Inside a small plastic belt case, this shaft takes the belt's drive and passes it to a scrubbing roller outside. It turns at up to 400 rpm with 0.08 N m at most, wet with water, dilute ammonia and peroxide. There is no grease. Set too low, the roller pushes this shaft sideways with about 25 N, at 26.

Distances run along the axis from the case's inner floor:
- a blind journal hole in the floor, 3.0 in diameter and 3 deep;
- a toothed pulley between 0.8 and 9.8, with a D-shaped bore of 4 whose flat lies 1.5 from the axis;
- the lid from 10.3 to 18.3: first a shaft seal 6 × 10 × 2, then a journal bored 6.1;
- the roller's end face at 21.8, with a socket of 5.1 × 3.1, round-ended and 8.2 deep. The roller is pulled off endways for cleaning.

The machine uses one, so 40 a year.

Running unlubricated in plastic journals, in chemistry, suits PEEK. The shaft is turned from rod, and its flat and tang are milled.

Diameters step up towards the roller, so pulley, seal and lid all go on from their own side. The inner journal is 2.85, with 0.15 of running play. The pulley's seat is 4.05 for a press fit, with a flat 1.5 from the axis. From 9.8 on the shaft is 6, for seal and outer journal.

The flatted seat is the weakest section, at least as good as a round of 3.5. The sideways push bends it with 16 N × 11 mm = 176 N mm, or 42 MPa; torque adds 9.5 MPa in shear. PEEK stands about 90 in a single pull. But the push bends the turning shaft to and fro, up to 400 times a minute, and there PEEK stands only about 40, and less at the seat's square corner. So the shaft bears a roller set too low for a short while only: raise the roller at once, and replace a shaft that has gone on scrubbing so.

A round-ended tang, 5 × 3 and 7.5 long, drives the roller. It has 0.1 of play in the socket and 0.7 at its bottom, so the roller slides off by hand and bears on the shaft's shoulder. The inner end and the shoulder are chamfered 0.4.

The model, in CadQuery:

```python
"""Roller shaft. Runs in the case's floor and lid; its tang drives the roller's mandrel. z runs towards the roller, and the case's inner floor is at z = 28.5."""

import cadquery as cq

PLASTIC_FIT = -0.05
ROLLER_SEAL = (6, 10, 2)
BRUSH_FROM = 51
CASE_X = 24
CASE_L = 14
CASE_STEP = 4.5
CASE_GASKET = (1, 0.8)
INNER_JOURNAL = (3, 3)
DRIVE_TANG, MANDREL_PROUD = (5, 3, 7.5), 0.7  # the tang's width, thickness and length


def disc(d, z0, z1):
    return cq.Workplane("XY", origin=(0, 0, z0)).circle(d / 2).extrude(z1 - z0)


def block(x0, x1, y0, y1, z0, z1):
    return cq.Workplane("XY", origin=(x0, y0, z0)).box(x1 - x0, y1 - y0, z1 - z0, centered=False)


RUNNING_FIT = 3 * PLASTIC_FIT
PULLEY_BORE = 4
PULLEY_FLAT = 1.5
LID_X = CASE_X + CASE_L + CASE_GASKET[1]

(wide, thick, long), (journal, deep) = DRIVE_TANG, INNER_JOURNAL
start, shoulder = CASE_X + CASE_STEP, BRUSH_FROM - MANDREL_PROUD

tang = cq.Workplane("XY", origin=(0, 0, shoulder)).slot2D(wide, thick).extrude(long)

shaft = (
    disc(journal + RUNNING_FIT, start - deep + 0.3, LID_X)
    .union(disc(PULLEY_BORE - PLASTIC_FIT, start + 0.3, LID_X))
    .union(disc(ROLLER_SEAL[0], LID_X - 0.5, shoulder))  # for a shaft seal 6 x 10 x 2
    .faces("<Z or >Z")
    .edges()
    .chamfer(0.4)
    .union(tang)
    .cut(block(PULLEY_FLAT, 3, -3, 3, start, LID_X - 0.5))
)

result = shaft
```
